- A robot's thigh is two sheet channels, end to end, that move 17 mm apart. This part steadies the upper one sideways, on the leg's inner side.
- Datum: top edge of the lower channel, on its outer face; x away from the leg, z up.
- Both channels' faces lie at x = 0. The upper one's edge moves from z = 0 to 17.
- Two M2.5 studs stand on the lower channel at z = -6, 8 mm apart, and project 4.8 mm.
- Screw heads on both channels begin 10.8 mm forward of the studs' middle.
- With the legs parallel, the robot's middle plane is 9.3 mm away; the other leg needs the space beyond it.
- Load: 10 N outward. The 2.4 kg robot, leaning 20° on one leg, gives 8 N; the rest is margin.
- It slides dry. Four are needed a year.

The guide must still lap the upper channel when the thigh is fully out. It reaches z = 25 with a straight face up to 23.5, so 6.5 mm of contact remains at 17 mm of travel.

That face stands 0.3 mm off the channel, so it touches only when the upper channel is pushed aside. The mouth opens to 1 mm. PA12 slides dry on the sheet, and printing gives the stepped shape without a tool.

The tab is 2.5 mm thick: with a 2 mm nut it uses 4.5 of the stud's 4.8 mm. Above the tab the section thickens to 4.7 mm. The weakest place is the row of holes: 10 N × 29.5 mm on 10.2 × 2.5 mm gives 28 MPa, which PA12 stands.

A width of 16 mm keeps it 2.8 mm from the screw heads.

The part in build123d (millimetres):

```python
"""Side guide. Held on studs in the lower thigh's inner cheek (x = 0), it laps over the upper thigh."""

from build123d import *

M25_CLEAR = 2.9
GUIDE_STUDS = [(-4, -6), (4, -6)]
GUIDE_TAB = 2.5
X = Vector(1, 0, 0)
CUT = Mode.SUBTRACT
DOWN = (Align.CENTER, Align.CENTER, Align.MAX)


def at(point, z_dir, x_dir=None):
    return Location(Plane(origin=point, z_dir=z_dir, x_dir=x_dir))


def drill(d, depth, face, points):
    """Holes from points on a face that looks along `face`."""
    with Locations(*[at(p, face) for p in points]):
        Cylinder(d / 2, depth, align=DOWN, mode=CUT)


def outline(corners, r=0):
    """A polygon; r rounds all its corners."""
    with BuildSketch() as s:
        Polygon(*corners, align=None)
        if r:
            fillet(s.vertices(), r)
    return s.sketch


with BuildPart() as guide:
    extrude(Plane.XZ * outline([(0, -11), (GUIDE_TAB, -11), (GUIDE_TAB, 0), (5, 2), (5, 25), (1, 25), (0.3, 23.5), (0.3, -0.3), (0, -0.3)]), amount=8, both=True)
    drill(M25_CLEAR, GUIDE_TAB, X, [(GUIDE_TAB, y, z) for y, z in GUIDE_STUDS])

result = guide.part
```
